A subject of up to 140 kg lies, and first sits down, on a mattress in a sheet-metal bed tray. Something firm has to carry the mattress across the tray's ribs.

All x from the bed's pivot, toward the feet:
- Six ribs with flat tops 40 wide, at a pitch of 400, leave 360 clear. The first flat top starts at x = −1,045. Each has two M4 threads, at y = ±230; the first pair is at x = −1,022.
- The mattress is 2,235 × 560 × 60 and covers x = −1,145 to 1,090. It must lift off for cleaning, and nothing may stand up under it.
- The tray is 592 wide inside; at this height it is free from x = −1,151 to 1,110.
- Cables up to 7 thick rise along both side walls.
- Load: 1,400 N anywhere.
- 4 a year.

Someone sitting down between two ribs puts 1,400 N on a 360 mm span, which gives 126 N m. The hard case is the head end, which reaches 100 mm past the first rib's flat top: 1,400 N on its edge gives 140 N m. Spread by the mattress over about 300 mm of width, that makes 112 MPa in a 5 mm plate. 6061-T6 yields near 276 MPa; a 3 mm plate would reach 311, so 5 mm it is.

The board is laser-cut, 2,235 mm long like the mattress and 570 mm wide. That leaves 11 mm at each wall for the cables. Corners have 20 mm radii.

Twelve countersunk holes for M4 screws lie over the ribs' threads. The heads sink flush, so the mattress lies flat and peels off without catching. The countersinks go 2.2 mm deep, less than half the plate.

The model, in CadQuery:

```python
"""Bed board."""

import cadquery as cq


def both(size):
    return (-size, size)


def grid(xs, ys):
    return [(x, y) for x in xs for y in ys]


CLEAR = {3: 3.4, 4: 4.5, 5: 5.5, 6: 6.6, 8: 9, 10: 11, 12: 13.5, 16: 17.5, 20: 22}
SUNK_HEAD = 2.24  # ISO 10642, times the thread
BED_RIBS = range(-1050, 951, 400)
BED_BOARD_X, BED_BOARD_W, BED_BOARD_T = (-1145, 1090), 570, 5
BED_BOARD_SCREWS = grid([x + 28 for x in BED_RIBS], both(230))

board = (
    cq.Workplane("XY", origin=(BED_BOARD_X[0], 0, -BED_BOARD_T))
    .box(BED_BOARD_X[1] - BED_BOARD_X[0], BED_BOARD_W, BED_BOARD_T, centered=(False, True, False))
    .edges("|Z")
    .fillet(20)
    .faces(">Z")
    .workplane(origin=(0, 0, 0))
    .pushPoints(BED_BOARD_SCREWS)
    .cskHole(CLEAR[4], 4 * SUNK_HEAD, 90)
)

result = board
```
